Four of these guide a cutting carriage along an aluminium rail, two on each side, and keep it from tipping. Their axes are vertical.

- Rail groove: 90° vee, 4 mm deep, its apex 17.2 mm from the wheel's axis. The wheel centres on it.
- Bearing: sealed double-row, 8 x 22 x 11 mm, centred on the groove's height. Its inner ring stands still.
- Load: up to 750 N along the axis in either direction, acting at the rim, with a similar radial load.
- A mounting face lies 9 mm above the groove's centre; an 18 mm flange reaches 1.3 mm down from it, round the axis.
- Slow rolling, up to about 50 mm/s, through grit and scale.
- The bearing must be replaceable.
- Yearly need: 600.

The rim runs on grit under load, so it must be hard: 100Cr6, turned soft with stock on the vee and bearing seat, hardened, then ground on both.

The vee has 45° flanks whose theoretical apex is at 17.2 mm radius. I cut it off at 16.4 mm. The flanks then carry the load, and the tip stays 0.8 mm clear of the groove's bottom.

The bearing is pressed into a 21.99 mm seat. Axial load comes from both directions, so a press fit alone won't do. A 1.5 mm lip of 19 mm bore stops the bearing at one end. At the other, a 23 mm groove takes a standard 22 x 1 internal circlip, which also lets the bearing out again.

The body is 26 mm in diameter, with 2 mm of wall round the seat and 1.5 mm at the circlip groove. Its upper face ends 8 mm above centre, 1 mm below the mounting face.

The part in CadQuery (millimetres):

```python
"""Wheel."""

from math import hypot
import cadquery as cq

BEARING_W = 11
WHEEL_SEAT = 10.995  # radius for a 30/8 bearing, pressed in
WHEEL = [(9.5, -7), (13, -7, 0.3), (13, -4.2), (16.4, -0.8), (16.4, 0.8), (13, 4.2), (13, 8, 0.3),
         (WHEEL_SEAT, 8, 0.4), (WHEEL_SEAT, 6.65), (11.5, 6.65), (11.5, BEARING_W / 2), (WHEEL_SEAT, BEARING_W / 2), (WHEEL_SEAT, -BEARING_W / 2, 0.3), (9.5, -BEARING_W / 2)]


def chamfered(profile):
    """The corners (r, z) of a turned profile; a third number chamfers that corner."""
    points = []
    for before, p, after in zip([profile[-1], *profile], profile, [*profile[1:], profile[0]]):
        for q in (before, after) if len(p) > 2 else (None,):
            step = p[2] / hypot(q[0] - p[0], q[1] - p[1]) if q else 0
            points.append((p[0] + (q[0] - p[0]) * step, p[1] + (q[1] - p[1]) * step) if q else p)
    return points


result = cq.Workplane("XZ").polyline(chamfered(WHEEL)).close().revolve(360, (0, 0, 0), (0, 1, 0))
```
